Where a robot's forearm rolls on its elbow housing, cables wind round a hub. Design the upper half of the drum that covers them.

Lengths count forward from the housing's shoulder, along the roll axis. The housing offers a round spigot, 198 mm in diameter and 12 long, with an M5 thread at the very top, 6 from the shoulder. The forearm turns in front; its flat face is at 132 and must not be touched. Inside, everything out to a radius of 98 belongs to the cables.

The lower half-shell meets yours in the level plane through the axis. It has flat lips out to 113 mm each side, with clearance holes for M4 screws 108 from the axis, at 23 and 100. Only loose cables press on the inside, and the odd knock comes from outside. It has to come off without disturbing the cables. Yearly need: 400.

The load is slight and the shape is half a cylinder, so I roll it from 1.5 mm DC01 sheet. At 400 a year, laser cutting, two bends and rolling need no dedicated tool, which a drawn or moulded shell would.

The inside radius is 99, which sits on the 198 spigot and clears the cables' space by 1 mm. The shell is 130 long, from the shoulder to 2 mm short of the turning forearm.

Along the seam the sheet bends outward into flat lips that reach 113 from the axis, with an inside bend radius equal to the sheet's thickness. Each lip has two 4.5 mm holes for the M4 screws. The lips stop 0.1 mm above the seam plane, which leaves room for the powder coat. One 5.5 mm hole at the top takes the M5 screw into the spigot. With five screws out, the half lifts straight off and the cables stay where they are.

CAD program (CadQuery, mm):

```python
"""Upper drum. x runs forward along the roll axis, with the housing's shoulder at x = 96; the seam plane is z = 0."""

import math
import cadquery as cq


def polar(r, angle):
    return r * math.cos(math.radians(angle)), r * math.sin(math.radians(angle))


HOUSING_FRONT, DRUM_BORE, DRUM_SHEET, DRUM_POLE_X = 96, 198, 1.5, 102
ROOT = 228
DRUM_END, DRUM_GAP, DRUM_LIP = ROOT - 2, 0.1, 113  # half the gap that the coat fills at the seam, and the lips' reach
DRUM_SCREWS = [(x, y) for x in (119, 196) for y in (-108, 108)]


def drum_lip_angle():
    """Where the rolled shell ends and the bend of a lip begins, from the seam."""
    return math.degrees(math.asin((DRUM_GAP + 2 * DRUM_SHEET) / (DRUM_BORE / 2 + 2 * DRUM_SHEET)))


inner, outer, high, angle = DRUM_BORE / 2, DRUM_BORE / 2 + DRUM_SHEET, DRUM_GAP + DRUM_SHEET, drum_lip_angle()
flat = polar(outer + DRUM_SHEET, angle)[0]

drum = (
    cq.Workplane("YZ", origin=(HOUSING_FRONT, 0, 0))
    .moveTo(DRUM_LIP, DRUM_GAP)
    .lineTo(DRUM_LIP, high)
    .lineTo(flat, high)
    .tangentArcPoint(polar(outer, angle), relative=False)
    .threePointArc((0, outer), polar(outer, 180 - angle))
    .tangentArcPoint((-flat, high), relative=False)
    .lineTo(-DRUM_LIP, high)
    .lineTo(-DRUM_LIP, DRUM_GAP)
    .lineTo(-flat, DRUM_GAP)
    .tangentArcPoint(polar(inner, 180 - angle), relative=False)
    .threePointArc((0, inner), polar(inner, angle))
    .tangentArcPoint((flat, DRUM_GAP), relative=False)
    .close()
    .extrude(DRUM_END - HOUSING_FRONT)
)
drum = drum.cut(cq.Workplane("XY").pushPoints(DRUM_SCREWS).circle(4.5 / 2).extrude(2 * high))
drum = drum.cut(cq.Workplane("XY").center(DRUM_POLE_X, 0).circle(5.5 / 2).extrude(outer + 1))

result = drum
```
